The abdomen of our paper firefly quadcopter is a long level shape above the body, split along the centre line. This job is one half; its mirror image lies on the other side.

y runs rearward from the rotors' middle, heights are from the floor. Two upright posts, 1 mm thick, stand 4.3 and 18 mm from the centre line, from y −44.3 to −25. Each has a plain 1.0 mm slot, level, 48 mm up, open to the rear and ending at y −34.5. The piece is pushed in from behind and has no other support.

A rear propeller turns below: axis 47.9 mm out at y 40.3, radius 32.5 mm, blades up to 39.5 mm high. It draws its air from above, so cover little of it. The tail must end before y 100 to fit the storage tray. It only carries itself. 6,000 halves a year.

Everything hangs from two posts at the front, with 105 mm of overhang behind them, so the piece should be light and well held at its root. I use 1 mm card, which suits the slots, and cut it by laser.

Two slots open at the front edge, 9.1 mm long, and end at y −34.5 against the ends of the posts' slots. They narrow to 0.85 mm and pinch the posts, which have plain slots. With two posts 13.7 mm apart, the half cannot swing sideways.

It is 25 mm wide and starts 1 mm from the centre line, so the halves do not touch. Its outer edge, 26 mm out, covers only the 11 mm of the propeller's disc nearest the centre line and stays 8 mm above the blades. The tail curves in to a tip at y 80.

Two slits 1.5 mm wide and a window near the tail draw the insect's markings and take weight off the overhang.

The part in build123d (millimetres):

```python
"""Abdomen half. x runs outward from the centre line and y rearward from the rotors' middle; z = 0 is the card's middle plane, 48 mm above the floor."""

from build123d import *

T = 1.0  # board, green on both faces, so a left piece is the right one turned over
SLOT = T  # guides the board without drag
THROAT, THROAT_L, THROAT_RAMP = 0.85, 1.5, 0.5  # in one plate of each crossing the slot's end pinches the other by 0.15
LEAD_IN = 0.4  # chamfer at each slot's mouth
CORNER = 2.5
INNER_X, OUTER_X = 4.3, 18
POST_LAP = -34.5
ABDOMEN_FRONT = -43.6
ABDOMEN_END = 80
ABDOMEN_IN, ABDOMEN_OUT = 1, 26
ABDOMEN_SLITS, ABDOMEN_SLIT_FRONT, ABDOMEN_SLIT_W = ((9.5, 31), (19.2, 43)), -7.5, 1.5


def outline(*path):
    """A flat face. (x, y) is a corner, (x, y, r) a rounded corner, and a list holds the points of a curve between two corners."""
    corners = [(k, p) for k, p in enumerate(path) if isinstance(p, tuple)]
    with BuildSketch() as sketch:
        with BuildLine():
            for (k, a), (_, b) in zip(corners, corners[1:] + corners[:1]):
                between = path[(k + 1) % len(path)]
                if isinstance(between, tuple):
                    Line(a[:2], b[:2])
                elif len(between) == 1:
                    ThreePointArc(a[:2], between[0], b[:2])
                else:
                    Spline(a[:2], *between, b[:2])
        make_face()
        for _, p in corners:
            if len(p) == 3:
                fillet(sketch.vertices().sort_by_distance(p[:2])[0], p[2])
    return sketch.sketch


def slot(x, y, toward, length, grips=True):
    """A slot that stops at x, y and opens in the direction toward (degrees), with a lead-in at its mouth and, if it grips, a throat at its end."""
    end = [(0, THROAT / 2), (THROAT_L, THROAT / 2), (THROAT_L + THROAT_RAMP, SLOT / 2)] if grips else [(0, SLOT / 2)]
    side = [*end, (length - LEAD_IN, SLOT / 2), (length, SLOT / 2 + LEAD_IN), (length + 1, SLOT / 2 + LEAD_IN)]
    return Location((x, y), toward) * outline(*[(u, -v) for u, v in side], *side[::-1])


def card(profile):
    """A plate of one board's thickness, about its middle plane."""
    with BuildPart() as plate:
        extrude(profile, T / 2, both=True)
    return plate.part


with BuildSketch() as profile:
    add(outline((ABDOMEN_IN, ABDOMEN_FRONT, 2), (ABDOMEN_OUT, ABDOMEN_FRONT, CORNER), (ABDOMEN_OUT, 36), [(25.4, 47), (23.4, 57), (19.6, 66), (13.6, 74), (7, 79)],
                (ABDOMEN_IN + CORNER, ABDOMEN_END), [(1.7, 79.3)], (ABDOMEN_IN, ABDOMEN_END - CORNER)))
    add(outline((7.3, 35.2, 2.5), (14, 35.2, 2.5), (14, 46.6, 4), (20.3, 47.4, 2), [(16.8, 62.5)], (7.3, 73.4, 1.5)), mode=Mode.SUBTRACT)
    for x, end in ABDOMEN_SLITS:
        with Locations((x, (ABDOMEN_SLIT_FRONT + end) / 2)):
            RectangleRounded(ABDOMEN_SLIT_W, end - ABDOMEN_SLIT_FRONT, 0.5, mode=Mode.SUBTRACT)
    for x in (INNER_X, OUTER_X):
        add(slot(x, POST_LAP, -90, POST_LAP - ABDOMEN_FRONT), mode=Mode.SUBTRACT)

result = card(profile.sketch)
```
